Design the pedestal that carries the pilot's joystick in a two-seat multicopter, between the knees.

Datum: the joystick's vertical axis at floor level. The floor takes M6 screws at 71 mm fore and aft and 58 mm to each side, with 18 mm washers. A 36 mm cable hole comes up on the axis. The joystick has a 78 mm square flange with four 4.2 mm tapping screws on a 64 mm square. Its round body is 60 mm across and hangs 55 mm below the flange. The flange should sit 100 to 140 mm above the floor. The seat begins 117 mm behind the axis.

At the end of its travel the pilot may still push the grip with 200 N, about 200 mm above the flange. Knees and shoes will brush against it. Ten a year.

A hollow box with a thick top and a wide foot does this job in one piece. I print it in PA12, which needs no mould for ten a year and gives smooth edges for knees.

The top is 120 mm above the floor, so 65 mm stays free under the joystick for its cable. It is 10 mm thick, because the tapping screws cut their thread in it through 3.4 mm holes. A 62 mm opening clears the body. The walls are about 3 mm and lean in by 3°.

A 200 N push at 320 mm above the floor makes 64 N m. Sideways, over 116 mm between screw rows, that lifts each of two screws with 276 N. The foot is 6 mm thick and the screws stand about 17 mm outside the rounded wall. With 30 mm of width counted, it bends at about 26 MPa, which PA12 can take. The box is open below.

CAD program (CadQuery, mm):

```python
"""Stick box."""

import cadquery as cq

SIDES = (-1, 1)
CLEAR = {3: 3.4, 4: 4.5, 5: 5.5, 6: 6.6, 8: 8.5, 10: 10.5}  # clearance holes for screws


def corners_of(u, v):
    return [(a * u, b * v) for a in SIDES for b in SIDES]


def rounded_rect(u, v, radius):
    return cq.Sketch().rect(u, v).vertices().fillet(radius)


BOLT_Y = 58
STICK_FEET_X = 71
STICK_BOX = (112, 132, 120)
STICK_HOLES = corners_of(32, 32)
STICK_FOOT = 6

length, width, high = STICK_BOX
foot = (
    cq.Workplane("XY")
    .placeSketch(rounded_rect(2 * STICK_FEET_X + 22, 2 * BOLT_Y + 22, 12))
    .extrude(STICK_FOOT)
)
shell = (
    cq.Workplane("XY")
    .placeSketch(rounded_rect(length, width, 18))
    .extrude(high, taper=3)
    .faces(">Z")
    .edges()
    .fillet(8)
)
cavity = (
    cq.Workplane("XY")
    .placeSketch(rounded_rect(length - 6, width - 6, 15))
    .extrude(high - 10, taper=3)
)
box = (
    foot.union(shell)
    .cut(cavity)
    .copyWorkplane(cq.Workplane("XY", origin=(0, 0, high)))
    .pushPoints([(0, 0)])
    .hole(2 * 31)
    .pushPoints(corners_of(STICK_FEET_X, BOLT_Y))
    .hole(CLEAR[6])
    .pushPoints(STICK_HOLES)
    .hole(2 * 1.7)
)

result = box
```
